Under the tail of a spraying drone lies a metal deck with the power board. It needs a cover from below against spray and washing jets.

Coordinates in mm from the ground under the aircraft's middle: x aft, y to either side, z up.
- The deck's underside is at z 587. It has M3 threads at (372, ±112) and (360, ±30), and reaches aft to x 396. Its sides slant from (330, ±104) to (396, ±150).
- The power board is varnished and its plugs are sealed.
- The upper tail cover ends at z 600. Its outline there is straight at x 414 as far as y ±172.
- Stay clear of the rear beam and arm hinges: at z 600, aft of x 316 in the middle, and aft of lines from (340, ±104) to (545, ±270). At z 552 these limits lie 2 mm further forward, measured square to each line.
- It comes off for access to screws under the deck.
- No load but the washing jet. 30,000 a year.

This is a light cover with a free outline, so it is moulded in PC-ABS, which is tough and keeps its shape. The wall is 2 mm and the outer edges are rounded to 8 mm.

The floor lies at z 552. The clearance lines leave room for a rear wall only, as far as y ±164. It rises past the deck to z 600 and meets the upper cover edge to edge, so the deck's aft rim is hidden from the jet. The front and the slanting sides stay open. The rear beam stops a jet from ahead, but one from the side, or from below through the gap at the beam, gets in between floor and deck. The tray doesn't keep that water out; the board's varnish and the sealed plugs have to bear it. The lower rear edge is bevelled.

The front is cut away along the clearance lines given, and the opening's edges draw back by 2 mm from the floor to the top, so the mould's core forms it without a slide.

The screws need something solid to pull against 35 mm above the floor. Four hollow columns, 11.4 mm across at the top, rise to the deck. Each is open from below and ends in a 2 mm seat for the screw's head, so short M3 x 6 screws do, and tightening them doesn't bend the floor.

CAD program (CadQuery, mm):

```python
"""Tail tray."""

import math
import cadquery as cq

DRAFT = math.tan(math.radians(1.2))
CLEAR = 3.4
COVER_WALL = 2
COVER_ROUND = 8
DECK_T = 3
DECK_Z = 590  # top face
SEAM_Z = 600
FLOOR_Z = 552
TAIL_X = 414
COVER_WELLS = [(372, 112), (372, -112), (360, 30), (360, -30)]
BAY = [(545, -270), (340, -104), (316, -84), (316, 84), (340, 104), (545, 270)]
BAY_ROUND = 3


def body(top, wall=0):
    """Floor, bevel and back of the tray as a solid block. With wall: the room inside it."""
    back = TAIL_X - SEAM_Z * DRAFT - wall / math.cos(math.radians(1.2))  # x = back + z * DRAFT
    bevel = 410 - 574 - wall * math.sqrt(2)  # x = bevel + z
    floor = FLOOR_Z + wall
    bend = (back - bevel) / (1 - DRAFT)
    return (
        cq.Workplane("XZ")
        .polyline([(300, floor), (bevel + floor, floor), (bevel + bend, bend), (back + top * DRAFT, top), (300, top)])
        .close()
        .extrude(200, both=True)
        .edges("|Y and (not <X) and (not >Z)")
        .fillet(COVER_ROUND - wall)
    )


def rim(z):
    """The edge of the tray along the frame's bay, which widens toward the seam."""
    inset = (SEAM_Z + 1 - z) * 2 * DRAFT
    r = BAY_ROUND + inset
    points = [cq.Vector(x, y) for x, y in BAY]
    outs = [cq.Vector(p.y - q.y, q.x - p.x).normalized() for p, q in zip(points, points[1:])]
    start, end = points[0] + outs[0] * inset, points[-1] + outs[-1] * inset
    outline = cq.Workplane("XY", origin=(0, 0, z)).moveTo(start.x, start.y)
    for point, a, b in zip(points[1:-1], outs, outs[1:]):
        centre = point - (a + b) * (BAY_ROUND / (1 + a.dot(b)))
        first, middle, last = centre + a * r, centre + (a + b).normalized() * r, centre + b * r
        outline = outline.lineTo(first.x, first.y).threePointArc((middle.x, middle.y), (last.x, last.y))
    return outline.lineTo(end.x, end.y).close().val()


def boss(d, top, bottom, draft=DRAFT):
    """Rounds of diameter d at the top, which widen downward by their draft, at all wells."""
    height = top - bottom
    cone = cq.Solid.makeCone(d / 2 + height * draft, d / 2, height, cq.Vector(0, 0, bottom))
    return cq.Workplane("XY").pushPoints(COVER_WELLS).eachpoint(lambda at: cone.moved(at))


well_z = DECK_Z - DECK_T
plan = cq.Solid.makeLoft([rim(SEAM_Z + 1), rim(FLOOR_Z - 2)], True)

result = (
    body(SEAM_Z)
    .cut(body(SEAM_Z + 10, COVER_WALL))
    .intersect(cq.Workplane(obj=plan))
    .union(boss(11.4, well_z, FLOOR_Z + COVER_WALL / 2))
    .cut(boss(7.6, well_z - COVER_WALL, FLOOR_Z - 2))
    .cut(boss(CLEAR + 0.3, well_z + 0.5, well_z - COVER_WALL - 0.5, -DRAFT))
)
```
